A short circuit tries to blow a contactor's contacts apart. This part sits on the moving copper bridge, where an iron U round the bridge attracts it and so presses the contacts together.

- Datum: middle of the bridge's upper face. The bridge is 8 mm wide there, over a length of 12.8 mm.
- The U is 18 mm wide outside, with a channel of 8.5 mm, and 12 mm long. Its sides end 0.26 mm below the datum when the contactor is open and 2.26 mm below when closed.
- Pull wanted: about 73 N at 9 kA, an estimate still to be tested.
- A coil spring stands on the part and must stay centred. It is 9 mm outside, of 0.9 mm wire, and 12 mm long when the contactor is open. Its upper seat is 14.28 mm above the datum.
- The window round the part is 16.5 mm wide at its narrowest.
- Fixed to the bridge for good; air at 56 °C.
- Make 16,000 a year.

The part has to be magnetic, so it is blanked from soft steel strip. It is brazed to the bridge with silver alloy. Nickel plating survives that heat, while zinc would melt.

It is 16 mm wide, which leaves 0.25 mm each side in the window and covers 3.75 mm of each side of the U. At 13 mm long it overlaps the iron by 0.5 mm at each end, so a slight shift of the bridge costs no pole area.

The thickness follows from the spring: 14.28 - 12 = 2.28 mm. Thicker steel would carry more flux but would shorten the spring and raise its force.

A peg 6.5 mm across centres the spring, whose inside is 7.2 mm. The press pushes it up 0.9 mm out of the same sheet, without cutting through: 1.38 mm of thickness still joins it all round. That saves a separate piece, and the underside stays flat round the hollow for the braze.

The part in build123d (millimetres):

```python
"""Bridge keeper."""

from build123d import *

KEEPER_W, KEEPER_T, KEEPER_PEG_D, KEEPER_PEG_H = 16, 2.28, 6.5, 0.9
TOWER_L = 12
CUT = Mode.SUBTRACT


def level(z):
    return Plane.XY.offset(z)


def rects(plane, w, h, spots=((0, 0),), r=0):
    with BuildSketch(plane) as sketch:
        with Locations(*spots):
            RectangleRounded(w, h, r) if r else Rectangle(w, h)
    return sketch.sketch


def discs(plane, d, spots=((0, 0),)):
    with BuildSketch(plane) as sketch:
        with Locations(*spots):
            Circle(d / 2)
    return sketch.sketch


with BuildPart() as keeper:
    extrude(rects(Plane.XY, KEEPER_W, TOWER_L + 1, r=1.2), KEEPER_T)
    extrude(discs(level(KEEPER_T), KEEPER_PEG_D), KEEPER_PEG_H)  # half-sheared peg in the spring
    extrude(discs(Plane.XY, KEEPER_PEG_D), KEEPER_PEG_H, mode=CUT)

result = keeper.part
```
